- Shares adhesive among 22 nozzles in a row, 14 mm apart, pointing down.
- Nozzles: M8, 10 mm neck, 12 mm collar, sealed by a ring 8 x 11.5 x 1. Each loses 2.5 bar at full flow, and all must deliver alike.
- Feed: a stainless pipe, 15 mm outside and 9 inside, from above at mid-length. A stainless lug, 50 mm wide, is welded to the back along the top 12 mm.
- Adhesive: polyurethane, 4 Pa s, 1.6 kg/min in all. Pressure can reach 234 bar when nozzles block.
- It sets with moisture, and set material must be removable by hand tools.
- In pauses the bar dips into an oil bath, 381 x 57 mm inside.
- 12 a year.

Even flow asks for a passage that loses almost nothing beside the nozzles. A 14.5 mm gallery fed at the middle loses about 0.03 bar to its ends, against 2.5 in a nozzle. That bore is also the tapping size for M16 x 1.5, so a screw plug closes each end, and with plugs and nozzles out the gallery can be reamed straight through.

I saw the bar from 25 x 30 stainless flat, 340 mm long. The last nozzle then stands 23 mm from the end, clear of the 12 mm plug. The gallery lies above centre, which leaves a 9.25 mm floor, 8.75 after spot-facing, for the M8 threads.

Beside the plug threads the side wall is 4.5 mm: 23.4 x 16 / 9 = 42 MPa. Shallow spot faces centre the sealing rings, each cut in the set-up that taps its hole. The pipe is welded into a 3 mm deep socket.

The part in CadQuery (millimetres):

```python
"""Spreader bar. One gallery feeds all nozzles; it is plugged at both ends, to be reamed out when adhesive has cured in it.

The solid's origin is the gallery's centre at one end: z runs along the bar, +y is up, and the back with the lug faces -x."""

import cadquery as cq

BAR_W, BAR_H, BAR_L, GALLERY_D, GALLERY_RISE = 25, 30, 340, 14.5, 16.5
NOZZLES = 22
NOZZLE_PITCH = 14
NOZZLE_SCREW = 8
NOZZLE_SPOT_D, NOZZLE_SPOT, PLUG_SPOT_D, PLUG_SPOT = 11.6, 0.5, 20.1, 0.8  # spot faces that centre the rings
PIPE_D = 15
PIPE_WALL = 3
PIPE_SOCKET = 3
PLUG_D, PLUG_L = 16, 12

bar = (
    cq.Workplane("XY")
    .box(BAR_W, BAR_H, BAR_L, centered=(True, True, False))
    .translate((0, BAR_H / 2 - GALLERY_RISE, 0))
)

# gallery
bar = bar.faces(">Z").workplane(origin=(0, 0, 0)).hole(GALLERY_D)

# plugs
for end in (">Z", "<Z"):
    bar = (
        bar.faces(end)
        .workplane(origin=(0, 0, 0))
        .cboreHole(PLUG_D, PLUG_SPOT_D, PLUG_SPOT, depth=PLUG_L + 2)
    )

# nozzles
bar = (
    bar.faces("<Y")
    .workplane(origin=(0, 0, BAR_L / 2))
    .rarray(1, NOZZLE_PITCH, 1, NOZZLES)
    .cboreHole(NOZZLE_SCREW, NOZZLE_SPOT_D, NOZZLE_SPOT, depth=GALLERY_RISE - GALLERY_D / 2 + 1.5)
)

# feed pipe
bar = (
    bar.faces(">Y")
    .workplane(origin=(0, 0, BAR_L / 2))
    .cboreHole(PIPE_D - 2 * PIPE_WALL, PIPE_D + 0.1, PIPE_SOCKET, depth=BAR_H - GALLERY_RISE)
)

result = bar
```
